The top member of a dresser's upper back frame also ties the whole piece to the wall, 13 mm behind it, against a forward pull of 240 N. It fits between stiles 22 mm thick and 1612 mm apart. Heights here start from the top of the panel openings below. Panels and upright tongues, 6 mm thick, rise up to 9.5 mm into it, and the openings have a 5 mm chamfer round their front edges. Two cabinet tops, 22 mm thick and 545 mm wide, butt against its front with their undersides at 58 mm, centred 607.5 mm either side of the middle. The wall fixings must be reached from inside these cabinets. A cornice in front ends at 108 mm. 40 a year.

One oak section does all of this: 108 x 22 mm, with a groove 6.2 mm wide and 10 mm deep in the lower edge and a 5 mm chamfer in front of it. Since both run the full length, it can be made as a moulding, crosscut and then drilled in a jig.

Two 8 mm dowels at each end, 60 mm apart, hold it to the stiles. Four countersunk holes from behind, at 69 mm height, take 3.5 mm screws into the middle of the cabinet tops' edges.

For the wall there are two holes for 5 mm screws, 410 mm either side of centre and at 28 mm height, countersunk in front. They lie below the cabinet tops, where a driver reaches them. Each head carries 120 N on about 55 mm² of oak, or 2.2 MPa.

The part in CadQuery (millimetres):

```python
"""Back top rail."""

import cadquery as cq

HEIGHT = 1770
SIDES = (-1, 1)
FRAME, BEVEL = 22, 5  # thickness of stiles and rails, chamfer round their panels
PLY = 6
FIT = 0.2
SLOT = PLY + FIT
GROOVE = 10
DOWEL = (8, 30)  # diameter and length
BACK_SCREW = (3.5, 45)
POST = 60
INNER_X = 365
OUTER_X = 850
CUPBOARD_X = (INNER_X + OUTER_X) / 2
CORNICE_H = 50
CABINET_TOP = HEIGHT - CORNICE_H
BACK_SCREW_X = 170
WALL_SCREW, WALL_SCREW_X, WALL_SCREW_Z = (5, 80), 410, 1690  # against tipping, driven on site from inside each cabinet
BACK_X, BACK_STILE = OUTER_X + POST / 2, 74
OPENING_X = (392, BACK_X - BACK_STILE)
PANEL_Z = (1345, 1662)

BACK_SCREWS = [(i * CUPBOARD_X + s * BACK_SCREW_X, CABINET_TOP + FRAME / 2) for i in SIDES for s in SIDES]

# Dowelled to the stiles
low, high = PANEL_Z[1], HEIGHT
long = 2 * OPENING_X[1]
dowels = [24, high - low - 24]
dowel_depth = DOWEL[1] / 2 + 1

rail = (
    cq.Workplane("XY")
    .box(long, FRAME, high - low, centered=(True, True, False))
    .faces("<Z").edges("<Y").chamfer(BEVEL)
    .cut(cq.Workplane("XY").box(long, SLOT, 2 * GROOVE))
)

rail = (
    rail.copyWorkplane(cq.Workplane("YZ", origin=(long / 2, 0, 0)))
    .pushPoints([(0, z) for z in dowels])
    .hole(DOWEL[0], dowel_depth)
    .copyWorkplane(cq.Workplane("ZY", origin=(-long / 2, 0, 0)))
    .pushPoints([(z, 0) for z in dowels])
    .hole(DOWEL[0], dowel_depth)
)

result = (
    rail.copyWorkplane(cq.Workplane("ZX", origin=(0, FRAME / 2, 0)))
    .pushPoints([(z - low, x) for x, z in BACK_SCREWS])
    .cskHole(BACK_SCREW[0] + 0.5, 2 * BACK_SCREW[0], 90)
    .copyWorkplane(cq.Workplane("XZ", origin=(0, -FRAME / 2, 0)))
    .pushPoints([(s * WALL_SCREW_X, WALL_SCREW_Z - low) for s in SIDES])
    .cskHole(WALL_SCREW[0] + 0.5, 2 * WALL_SCREW[0], 90)
)
```
